Under a spraying drone's hub run two rails that carry the tank and the flight battery. Four hangers hold them, two to a rail, and rubber grommets keep vibration from the hub.

- Datum: the hub's flat underside on the centre line; y sideways, z up, mm.
- Two M3 screws, 6 long, come down through the 2 mm hub plate at y 24 and 44.
- The rail, 10 in diameter, runs fore and aft at y 77.5, z −52.
- Its grommet fits a 14 mm hole in a wall 10 thick.
- The battery and its strap fill the space inside y 30, below z −30.
- Load: 30 N down at the rail, with a full tank in a hard climb.
- Spray mist, 5 to 40 °C. 40 a year.

The rail lies well outboard of the screws, so this is a small crane: a pad under the plate and a sloping arm to a ring.

The grommet asks for a 10 mm wall, and I keep that thickness throughout. The arm is about 15 mm deep. At the outer screw the load bends it with 30 x 33.5 = 1,000 N mm. The pad beside that screw is only 8 mm deep and sees at most 1,000 / 107 = 9 MPa, which PA12 carries. Powder printing makes arm, pad and ring in one piece, flat in its profile.

The pad runs in to y 18. It pivots there, so the outer screw pulls about 65 N; a shorter pad would raise that. Both screws go into heat-set inserts in 4 mm holes, drawn 6 mm deep to leave room beneath the screw ends. The ring leaves 3 mm round the grommet, and the arm slopes outside the battery's corner.

CAD program (build123d, mm):

```python
"""Rail hanger. The left one, about the middle of the hub's underside."""

import math
from build123d import *

INSERT_HOLE = 4
INSERT_L = 4
LOWER_Z = 449
RAIL_Y = 77.5
RAIL_Z = 397
HANGER_T = 10
HANGER_SCREWS = (24, 44)
GROMMET_D = 14


def outline(corners, plane=Plane.XY):
    """A sketch through corners (x, y) or (x, y, radius)."""
    points, ends = [Vector(*c[:2]) for c in corners], []
    with BuildSketch(plane) as sketch:
        with BuildLine():
            for k, (point, corner) in enumerate(zip(points, corners)):
                if len(corner) == 2:
                    ends.append((point, point))
                    continue
                back, on = (points[k - 1] - point).normalized(), (points[(k + 1) % len(points)] - point).normalized()
                half, radius = math.radians(back.get_angle(on)) / 2, corner[2]
                ends.append((point + back * (radius / math.tan(half)), point + on * (radius / math.tan(half))))
                ThreePointArc(ends[-1][0], point + (back + on).normalized() * (radius / math.sin(half) - radius), ends[-1][1])
            for (_, start), (end, _) in zip(ends, ends[1:] + ends[:1]):
                Line(start, end)
        make_face()
    return sketch.sketch


def rod(at, along, d, length, mode=Mode.ADD):
    add(Solid.make_cylinder(d / 2, length, Plane(at, z_dir=along)), mode=mode)


def bore(at, along, d, depth):
    rod(at, along, d, depth, Mode.SUBTRACT)


z = RAIL_Z - LOWER_Z
with BuildPart() as part:
    extrude(outline([(18, 0), (51, 0), (RAIL_Y + 6, z + 5), (RAIL_Y - 6, z - 3), (37, -8, 3), (18, -8, 2)], Plane.YZ), HANGER_T / 2, both=True)
    rod((-HANGER_T / 2, RAIL_Y, z), (1, 0, 0), GROMMET_D + 6, HANGER_T)
    bore((-HANGER_T / 2, RAIL_Y, z), (1, 0, 0), GROMMET_D, HANGER_T)
    for y in HANGER_SCREWS:
        bore((0, y, 0), (0, 0, -1), INSERT_HOLE, INSERT_L + 2)

result = part.part
```
